- Front plate and shaft bearing of a key-locked swing handle; IP65; 50,000 a year.
- Datum: shaft axis on the door's front face, y up, z outward; mm.
- Door: 1.5–2 thick, cut-out 25×86, R6, top at y 12.75. Face room 40×135.
- Door foam: 32.8×116.8, R4, 3 wide, 2 thick.
- Lever: 22.4 wide, back at z 4.2; ball R11.2 at z 2, where it lifts 40°. Barrel R9 at y −60.
- Lock tongue: front z −16, reaches 9.4 above barrel axis, arrives from the right, pulls outward 245 N.
- Shaft: journal 13.94; collar 18, back z −4; O-ring at z −9.8.
- Wave washer: 18.6, z −15 to −16.
- Stop lug: −109° to −19°, R12.3 to z −16.7, R10.8 to z −14.3; turns 90°, 4 N m. Its disc's front is at z −18.2.
- Clamp: web z −9, two M4×10 at y −21.5, −38.5, with 0.5 washers in front.
- Lock-cover foam: 24.6×29.2 about y −58.5, against z −4.5.

One piece has to carry the bearing, the stops, the latch and the seals, so it is a zinc die casting, powder coated with bore and threads masked.

The rear body is 24.5 x 85.5 mm and the boss 24.6 mm across, which lets both enter the cut-out with paint on. The foam lies in a groove 1.4 mm deep; the rim then lands on the door and holds the squeeze at 30%.

The shaft runs in a 14 mm bore, with a lead-in for the O-ring. Two faces on the boss limit the lug to 90 degrees.

The latch ledge ends at z −15.6, 0.4 mm short of the tongue, and a ramp on its right draws the lever home. Its sides lean 4 degrees, because the die's halves shut along them.

The screw bosses end at z −7.7. That leaves the washers 0.8 mm, enough for the clamp to reach a 1.5 mm door. Their holes are blind, so no water gets through.

CAD program (FreeCAD, mm):

```python
"""Dish."""

import math
import FreeCAD as App
import Part
from FreeCAD import Vector

DRAFT = 1  # degrees, on cast and moulded walls
CORE_DRAFT = 2
FINE_DRAFT = 0.6
SHUT_DRAFT = 4  # where the halves of a die shut on each other
PLAY = 0.1
CLEAR = 0.3  # between coated castings that pass each other
WALL = 2
DISH_L, DISH_W, RIM_H, CORNER_R = 120, 36, 2.4, 1.5
DISH_H, PLATEAU_W = 7, 26.2
SPAN = 60  # shaft to cylinder
MIDDLE = -SPAN / 2
TROUGH_R, TROUGH_Z = 11.8, 3.8
BODY_R, BODY_Z, BODY_END, BODY_CORNER = 12.3, -4.5, 13, 6
BODY_L = 85.5  # enters the door cut-out of 25 x 86 with both coated
TUB_W, TUB_FROM, TUB_UP, TUB_DOWN, TUB_R = 20.4, -13.5, 9.5, 10.1, 8  # room for barrel and tongue
CORED_W, CORED_L, CORED_PITCH = 24, 9.5, 99  # hollows behind the ends
LEDGE_W, LEDGE_Y, LEDGE_R, HOOK_Z, LATCH_GAP = 10, 6.6, 12.4, -12, 0.4  # the tongue locks behind it
LEDGE_RAMP, LEDGE_RISE = 2.5, 0.9  # on which the tongue draws the lever home
BOSS_Z = -16.4
BORE_D, RECESS_R, SOCKET_R, SOCKET_NECK = 14, 9.6, 11.6, 10.5  # inside the boss
POST_D, POST_Z, POST_YS = 9, -7.7, (MIDDLE + 8.5, MIDDLE - 8.5)  # bosses that end short of the bracket, so that its screws clamp the door
POST_THREAD = 4
POST_DRILL = 3.3
POST_TAP = 8.3
POST_DEPTH = 9.5
FOAM_T, FOAM_W, SQUEEZE, GASKET = 2, 3, 0.6, (32.8, 116.8, 4)  # width, length and corner of the door seal
HINGE_Z = 2
SWING = 90
HEEL = 4.5
COLLAR_D = 18
COLLAR_Z = HINGE_Z - HEEL
SEAT_Z = -4
WAVE_H = 1
HUB_Z = -16
BORE_END = HUB_Z + WAVE_H
DISC_T, LUG_FROM, LUG_ARC = 1.8, -109, 90
LUG_R, LUG_Z = 10.8, -14.3  # the lug stands higher inside the boss
CAM_Z = -20
DISC_Z = CAM_Z + DISC_T
TONGUE_Z = -16

ORIGIN, UP = Vector(0, 0, 0), Vector(0, 0, 1)


def inset(height, draft):
    """How far a drafted wall leans in over its height."""
    return abs(height) * math.tan(math.radians(draft))


def polygon_face(points):
    return Part.Face(Part.makePolygon(points + points[:1]))


def outline(width, length, radius, z, y=MIDDLE):
    """A rectangle with round corners, parallel to the door at height z."""
    dx, dy = width / 2 - radius, length / 2 - radius
    arcs = [
        Part.makeCircle(radius, Vector(cx, y + cy, z), UP, angle, angle + 90)
        for cx, cy, angle in ((dx, dy, 0), (-dx, dy, 90), (-dx, -dy, 180), (dx, -dy, 270))
    ]
    edges = []
    for i, arc in enumerate(arcs):
        edges.append(Part.makeLine(arcs[i - 1].Vertexes[-1].Point, arc.Vertexes[0].Point))
        edges.append(arc)
    return Part.Wire(edges)


def slot(radius, z):
    """A slot about the axes of shaft and cylinder, at height z."""
    a, b = Vector(radius, -SPAN, z), Vector(radius, 0, z)
    c, d = Vector(-radius, 0, z), Vector(-radius, -SPAN, z)
    return Part.Wire([
        Part.makeLine(a, b),
        Part.Arc(b, Vector(0, radius, z), c).toShape(),
        Part.makeLine(c, d),
        Part.Arc(d, Vector(0, -SPAN - radius, z), a).toShape(),
    ])


def block(width, length, radius, z0, z1, draft=0, y=MIDDLE):
    """A block with round corners, of full size at z0, that narrows toward z1."""
    lean = inset(z1 - z0, draft)
    return Part.makeLoft(
        [
            outline(width, length, radius, z0, y),
            outline(width - 2 * lean, length - 2 * lean, radius - lean, z1, y),
        ],
        True,
        True,
    )


def turned(profile, y=0, start=0, arc=360):
    """The solid that (radius, z) points sweep about an axis square to the door."""
    body = polygon_face([Vector(r, 0, z) for r, z in profile]).revolve(ORIGIN, UP, arc)
    return body.rotated(ORIGIN, UP, start).translated(Vector(0, y, 0))


def peg(d, z0, z1, draft=0, y=0):
    """A round of diameter d at z0 that narrows toward z1."""
    return turned([(0, z0), (d / 2, z0), (d / 2 - inset(z1 - z0, draft), z1), (0, z1)], y)


def rounds(body, radius):
    return [
        edge for edge in body.Edges
        if isinstance(edge.Curve, Part.Circle) and math.isclose(edge.Curve.Radius, radius, abs_tol=1e-6)
    ]


def stop_rim(start, arc, z0, z1, inner, outer):
    """A drafted ring sector that stands on z0."""
    return turned([(inner, z0), (outer, z0), (outer - PLAY, z1), (inner + PLAY, z1)], start=start, arc=arc)


def lock_opening():
    """The way of barrel and tongue through the dish, down to the ledge's hook."""
    return block(
        TUB_W - 0.3, TUB_UP + TUB_DOWN - 0.3, TUB_R - 0.15,
        BODY_Z + WALL + 1, HOOK_Z, FINE_DRAFT, -SPAN + (TUB_UP - TUB_DOWN) / 2,
    )


def ledge_profile():
    """The ledge as seen along the handle: a ramp at its tip, and leaning sides, along which the die's halves shut."""
    half, tip, lean = LEDGE_W / 2, TONGUE_Z + LATCH_GAP, math.tan(math.radians(SHUT_DRAFT))
    root = half + (BODY_Z - tip) * lean
    return polygon_face([
        Vector(-root, -SPAN, BODY_Z),
        Vector(-half, -SPAN, tip),
        Vector(half - LEDGE_RAMP, -SPAN, tip),
        Vector(half + LEDGE_RISE * lean, -SPAN, tip + LEDGE_RISE),
        Vector(root, -SPAN, BODY_Z),
    ]).extrude(Vector(0, BODY_END, 0))


def ledge():
    front, back = LEDGE_Y - SPAN, BODY_END - SPAN
    side = polygon_face([
        Vector(-LEDGE_R, front, BODY_Z),
        Vector(-LEDGE_R, front + inset(TONGUE_Z - BODY_Z, FINE_DRAFT), TONGUE_Z),
        Vector(-LEDGE_R, back, TONGUE_Z),
        Vector(-LEDGE_R, back, BODY_Z),
    ]).extrude(Vector(2 * LEDGE_R, 0, 0))
    return peg(2 * LEDGE_R, BODY_Z, TONGUE_Z, FINE_DRAFT, -SPAN).common(side).common(ledge_profile())


def ball_socket():
    top = Vector(SOCKET_R - 0.05, 0, HINGE_Z - 0.5)
    neck = Vector(SOCKET_NECK, 0, COLLAR_Z - 0.3)
    chord = neck - top
    sag = SOCKET_R - math.sqrt(SOCKET_R**2 - (chord.Length / 2) ** 2)
    bulge = (top + neck) * 0.5 + Vector(-chord.z, 0, chord.x) * (sag / chord.Length)
    rest = Part.makePolygon([
        neck,
        Vector(COLLAR_D / 2 + 0.4, 0, SEAT_Z),
        Vector(0, 0, SEAT_Z),
        Vector(0, 0, TROUGH_Z),
        Vector(SOCKET_R, 0, TROUGH_Z),
        top,
    ])
    profile = Part.Wire([Part.Arc(top, bulge, neck).toShape()] + rest.Edges)
    return Part.Face(profile).revolve(ORIGIN, UP, 360)


def dish_casting():
    lean = inset(RIM_H, DRAFT)
    plate = Part.makeLoft(
        [
            outline(DISH_W, DISH_L, CORNER_R, 0),
            outline(DISH_W - 2 * lean, DISH_L - 2 * lean, CORNER_R - lean, RIM_H),
            outline(PLATEAU_W, SPAN + PLATEAU_W, PLATEAU_W / 2 - PLAY, DISH_H),
        ],
        True,
        True,
    )  # flat facets, blended by cones
    dish = plate
    for y in (MIDDLE - CORED_PITCH / 2, MIDDLE + CORED_PITCH / 2):  # cored ends
        hollow = block(CORED_W, CORED_L, WALL, 0, DISH_H, CORE_DRAFT, y)
        dish = dish.cut(hollow.common(plate.translated(Vector(0, 0, -WALL))))
    dish = dish.cut(gasket_ring(*GASKET, FOAM_T - SQUEEZE, room=PLAY))  # gasket groove

    # rear body
    dish = (
        dish.fuse(block(2 * BODY_R - PLAY, BODY_L, BODY_CORNER, 0, BODY_Z, DRAFT, BODY_L / 2 - SPAN - BODY_END))
        .fuse(peg(2 * BODY_R, 0, BOSS_Z, FINE_DRAFT))
        .fuse(stop_rim(LUG_FROM + LUG_ARC + SWING, 360 - LUG_ARC - SWING, BOSS_Z, DISC_Z + CLEAR, RECESS_R, BODY_R - 0.2))
        .fuse(ledge())
    )

    trough_end = TROUGH_R - inset(DISH_H - TROUGH_Z, CORE_DRAFT)
    trough = Part.makeLoft([slot(TROUGH_R, DISH_H), slot(trough_end, TROUGH_Z)], True, True)
    # tub under the lever
    tub = block(
        TUB_W, TUB_FROM + SPAN + TUB_DOWN, TUB_R,
        TROUGH_Z, BODY_Z + WALL, DRAFT, (TUB_FROM - SPAN - TUB_DOWN) / 2,
    )
    floor = min(tub.Faces, key=lambda face: face.CenterOfMass.z)
    tub = tub.makeFillet(0.6, floor.Edges)
    # socket for the lever's ball and the shaft's collar
    socket = ball_socket()
    dish = (
        dish.cut(trough)
        .cut(tub)
        .cut(lock_opening())
        .cut(socket)
        .cut(peg(BORE_D + 0.7, SEAT_Z, SEAT_Z - 1.2, 30))  # lead-in for the O-ring
        .cut(peg(2 * RECESS_R, BOSS_Z, BORE_END, CORE_DRAFT))
        .cut(stop_rim(LUG_FROM, LUG_ARC + SWING, BOSS_Z, LUG_Z + CLEAR, RECESS_R - CLEAR - PLAY, LUG_R + CLEAR))  # the lug's track
    )
    for y in POST_YS:
        dish = (
            dish.fuse(peg(POST_D, BODY_Z, POST_Z, CORE_DRAFT, y))
            .fuse(peg(POST_D, BODY_Z + WALL, TROUGH_Z, CORE_DRAFT, y))
        )
    dish = dish.removeSplitter()
    return dish.makeFillet(0.5, rounds(dish, POST_D / 2))


def tapped_hole(thread, drill, z, thread_depth, depth, y=0):
    """A blind hole from the back at z, with the drill's point."""
    return turned(
        [
            (0, z),
            (thread / 2, z),
            (thread / 2, z + thread_depth),
            (drill / 2, z + thread_depth),
            (drill / 2, z + depth),
            (0, z + depth + 0.3 * drill),
        ],
        y,
    )


def gasket_ring(width, length, radius, height, band=FOAM_W, room=0):
    outer = block(width + 2 * room, length + 2 * room, radius + room, 0, height)
    inner = block(width - 2 * band - 2 * room, length - 2 * band - 2 * room, radius - band - room, 0, height)
    return outer.cut(inner)


dish = dish_casting().cut(peg(BORE_D, SEAT_Z, BOSS_Z))
for y in POST_YS:
    dish = dish.cut(tapped_hole(POST_THREAD, POST_DRILL, POST_Z, POST_TAP, POST_DEPTH, y))

result = dish
Part.show(result)
```
